At the end of each of three fingers of a child's cord-closed artificial hand, a short link carries a soft cap and takes the cord's pull; 600 are needed a year. Measured from its hinge axis, the cap reaches 37 mm, is 12.2 mm wide with a 1.4 mm wall, and starts at 10 mm on the pad side and 24 mm on the nail side; the hinge is a 2.5 mm pin in a 3.6 mm bush, between cheeks 8 mm apart, with a return spring 3.8 mm wide and 4.9 mm across round the bush and a 6 mm leg resting in this link. The link swings 100 degrees, its cord (0.8 mm in the index finger, 0.6 mm in the other two) arrives 3 mm to the palm side of the axis, pulls with up to 65 N and must be tied where the cap hides the knot but can be lifted off it, and the pad, 28 mm out, pinches with 4.8 N, or 7 N with the cord drawn up, and may be pushed back with 30 N.

The link has to hold a cap, a knot and a hinge in a child's finger. It is sintered in PA12, which forms the inner cord channel without cores. The hinge end is a tongue 7.4 mm wide and 3.4 mm in radius, slotted 4.1 mm for the spring; a shoulder on the back is the open stop.

Beyond the cap's rim the link shrinks to a core 9.4 mm wide that ends at 34.5 mm. Three cross beads of 1 mm radius on it hold the stretched cap, whose closed end is also bonded. The cord enters its channel over a 2 mm lip and is tied round a 4 mm bar, 17.5 mm from the axis. The lip at the channel's other end has its centre 1 mm behind the opening round the bar. With its centre level with the opening, it would lose the front half of its round, and the index finger's cord would turn about 4 degrees over a square edge; 0.3 mm back, the cord would clear that edge by only 0.002 mm, which sintering can't hold. At 1 mm it turns about 2 degrees, on the round, and clears the edge by 0.2 mm. The bar is at least five cord diameters thick, so the braid bends gently, and it is sheared by only 65/25 = 2.6 MPa. The 3 mm wide opening round it faces the pad side, under the cap's flap, so the fitter can retie the cord without pulling off the whole cap.

CAD program (CadQuery, mm):

```python
"""Finger tip."""

import math
import cadquery as cq

LEAD_IN = 0.3
CORD_D = 0.8
CHANNEL_D = 1.8
LIP_R, LIP_SET = 2, 0.3  # every mouth at the hand's joints is rounded so; the round's centre lies just behind the joint's stop face
BARREL_R, TONGUE, SLOT, BUSH_D, WIRE, COIL_R = 3.4, 7.4, 4.1, 3.6, 0.4, 2.25
SPRING_LEG = 6
JOINT_GAP = 0.3
SPRING_BACK = 0.02  # by which nylon closes behind a drill or reamer
LINK_OVERRUN = 4.5
SHOULDER_R = 0.4  # the links' edges at the outer joint
MIDDLE_SECTION = (-6.5, 6.5, -7.5, 5.2, 3.4)  # at the outer joint; its back is the open stop
CAP = [(0, -6.1, 6.1, -7, 4.7, 2.4), (14, -5.8, 5.8, -6.3, 4.4, 2.3), (19, -5.3, 5.3, -5.8, 3.8, 2.2), (22.5, -4.5, 4.5, -4.9, 3, 2.1),
       (25, -3.3, 3.3, -3.8, 1.9, 2), (26.5, -1.8, 1.8, -2.5, 0.5, 2), (27, -0.5, 0.5, -1.4, -0.6, 2)]
CAP_LENGTH, NAIL_RIM, CAP_SIDE_Z = CAP[-1][0], CAP[1][0], -0.4
CORE = [(-1, -4.7, 4.7, -5.6, 3.3, 2.3), (14, -4.4, 4.4, -4.9, 3, 2.3), (19, -3.9, 3.9, -4.4, 2.4, 2.2), (22.5, -3, 3, -3.4, 1.5, 2.1),
        (24.5, -1.6, 1.6, -2.2, 0.3, 2)]
CORE_BEADS, BEAD_R = [(17, 2.1), (17, -4.1), (2, -5)], 1
TIE_X, TIE_Z, TIE_D, TIE_ROOM_D, TIE_ROOM_W = 7.5, -1.3, 4, 7.4, 3  # the bar to which the cord is tied with a round turn
TIE_LIP_SET = 1  # the centre of the channel's last lip lies so far behind the room round the bar, which would else cut away its round
OUTER, REST, SHUT, LEVER = 37, 0, 100, 3


def polar(radius, degrees):
    return radius * math.cos(math.radians(degrees)), radius * math.sin(math.radians(degrees))


def fan(radius, start, end):
    """The corners of a sector about the origin."""
    return [(0, 0), *(polar(radius, start + (end - start) * k / 6) for k in range(7))]


def across(width):
    """An XZ workplane from which an extrusion by the width is centred on the finger."""
    return cq.Workplane("XZ", origin=(0, width / 2, 0))


def evened(rows, count):
    """Rows at even steps, on curves that pass through the given ones without overshoot."""
    steps = [math.hypot(b[0] - a[0], max(abs(v - u) for u, v in zip(a[1:5], b[1:5]))) for a, b in zip(rows, rows[1:])]
    rates = [[(v - u) / h for u, v in zip(a, b)] for a, b, h in zip(rows, rows[1:], steps)]
    slopes = [rates[0], *([2 * p * q / (p + q) if p * q > 0 else 0 for p, q in zip(a, b)] for a, b in zip(rates, rates[1:])), rates[-1]]
    for i in range(count):
        s, k = i * sum(steps) / (count - 1), 0
        while k < len(steps) - 1 and s > steps[k]:
            s, k = s - steps[k], k + 1
        t, h = s / steps[k], steps[k]
        yield [(1 + 2 * t) * (1 - t) ** 2 * a + t * (1 - t) ** 2 * h * p + t * t * (3 - 2 * t) * b + t * t * (t - 1) * h * q
               for a, b, p, q in zip(rows[k], rows[k + 1], slopes[k], slopes[k + 1])]


def outline(x, y0, y1, z0, z1, fullness):
    """The closed section of one row."""
    points = []
    for k in range(20):
        c, s = polar(1, 18 * k - 126)
        r = (abs(c) ** fullness + abs(s) ** fullness) ** (-1 / fullness)
        points.append(cq.Vector(x, (y0 + y1 + (y1 - y0) * r * c) / 2, (z0 + z1 + (z1 - z0) * r * s) / 2))
    return cq.Wire.assembleEdges([cq.Edge.makeSpline(points, periodic=True, parameters=list(range(21)))])


def lofted(rows, count):
    """A smooth solid through the rows."""
    return cq.Workplane(obj=cq.Solid.makeLoft([outline(*row) for row in evened(rows, count)]))


def bore(d, y0, y1):
    """A hole along Y with a lead-in at both mouths."""
    r = d / 2
    return (
        cq.Workplane("XY")
        .polyline([(0, y0), (r + LEAD_IN, y0), (r, y0 + LEAD_IN), (r, y1 - LEAD_IN), (r + LEAD_IN, y1), (0, y1)])
        .close()
        .revolve(360, (0, 0, 0), (0, 1, 0))
    )


def spring_pocket():
    """Room for a spring's coil and for the leg that points along X"""
    roof, end = COIL_R + WIRE / 2, SPRING_LEG + 1
    leg = across(SLOT).polyline([(0, -roof), (end, roof - 1.3), (end, roof), (0, roof)]).close().extrude(SLOT)
    return across(SLOT).circle(roof + 0.35).extrude(SLOT).union(leg)


def lip():
    """The centre of the round over which the cord leaves the link, ahead of the pin."""
    depth = LEVER + CORD_D / 2 + LIP_R
    return cq.Vector(depth * math.tan(math.radians(SHUT / 2)) + LIP_SET, 0, -depth)


def cord_channel(rear, front, end):
    """From a link's pin to x = end. Its floor runs over the lips with these centres, so the cord meets no edge at any angle"""
    roof, run = LIP_R + CHANNEL_D, front - rear
    bends = [(rear.x - 1, rear.z + roof), (front.x - 1, front.z + roof)]
    profile = (
        cq.Sketch()
        .polygon([
            (0, rear.z + roof), *bends, (end, front.z + roof),
            (end, front.z - LIP_R), (front.x, front.z), (rear.x, rear.z), (0, rear.z - LIP_R), (0, rear.z + roof),
        ])
        .vertices(cq.selectors.NearestToPointSelector((*bends[0], 0)) + cq.selectors.NearestToPointSelector((*bends[1], 0)))
        .fillet(roof)
    )
    floor = (
        across(CHANNEL_D)
        .center(rear.x + run.x / 2, rear.z + run.z / 2)
        .slot2D(run.Length + 2 * LIP_R, 2 * LIP_R, math.degrees(math.atan2(run.z, run.x)))
        .extrude(CHANNEL_D)
    )
    return across(CHANNEL_D).placeSketch(profile).extrude(CHANNEL_D).cut(floor)


def tongue_waste():
    """What is taken from the root of a link to leave a tongue, slotted for the spring and bored for its bush."""
    behind = (90 + REST / 2, 270 + SHUT / 2)
    waste = (
        across(24).polyline(fan(30, *behind)).close().extrude(24)
        .cut(across(24).circle(BARREL_R).extrude(24))
    )
    for y in (TONGUE / 2 + 6, -TONGUE / 2):
        waste = waste.union(cq.Workplane("XZ", origin=(0, y, 0)).circle(BARREL_R + JOINT_GAP).extrude(6))
    return (
        waste
        .union(across(SLOT).polyline(fan(6, *behind)).close().extrude(SLOT))
        .union(spring_pocket())
        .union(bore(BUSH_D - SPRING_BACK, -TONGUE / 2, TONGUE / 2))
    )


def cap_zone():
    """What the cap covers: the whole tip, and the pad side further back."""
    return (
        across(24)
        .polyline([(0, -12), (40, -12), (40, 12), (NAIL_RIM, 12), (NAIL_RIM, CAP_SIDE_Z), (0, CAP_SIDE_Z - 0.6)])
        .close()
        .extrude(24)
        .edges(cq.selectors.NearestToPointSelector((NAIL_RIM, 0, CAP_SIDE_Z)))
        .fillet(2.5)
    )


def tip_core():
    """The stub inside a cap, with the beads over which the cap is stretched."""
    core = lofted(CORE, 8)
    for x, z in CORE_BEADS:
        core = core.union(across(3).center(x, z).circle(BEAD_R).extrude(3))
    return core


def make_finger_tip():
    rim = OUTER - CAP_LENGTH
    rows = [(-LINK_OVERRUN, *MIDDLE_SECTION), (0, *MIDDLE_SECTION), *((x + rim, *section) for x, *section in CAP[:3])]
    bar = cq.Vector(rim + TIE_X, 0, TIE_Z)
    link = (
        lofted(rows, 10)
        .cut(cap_zone().translate((rim, 0, 0)))
        .union(tip_core().translate((rim, 0, 0)))
        .cut(tongue_waste())
    )
    # the edges on which the link's skin ends round the joint
    link = (
        link.faces("%BSPLINE").faces("<X").edges()
        .filter(lambda edge: min(abs(corner.X) for corner in edge.Vertices()) < BARREL_R)
        .fillet(SHOULDER_R)
    )
    # the cord runs to the underside of a bar and is tied round it, under the cap's flap
    last_lip = bar - cq.Vector(TIE_ROOM_D / 2 + TIE_LIP_SET, 0, TIE_D / 2 + CORD_D / 2 + LIP_R)
    tie_room = (
        across(TIE_ROOM_W)
        .center(bar.x, bar.z - TIE_ROOM_D / 2)
        .slot2D(2 * TIE_ROOM_D, TIE_ROOM_D, 90)
        .moveTo(0, TIE_ROOM_D / 2)
        .circle(TIE_D / 2)
        .extrude(TIE_ROOM_W)
    )
    return link.cut(cord_channel(lip(), last_lip, bar.x - TIE_D / 2)).cut(tie_room)


result = make_finger_tip()
```
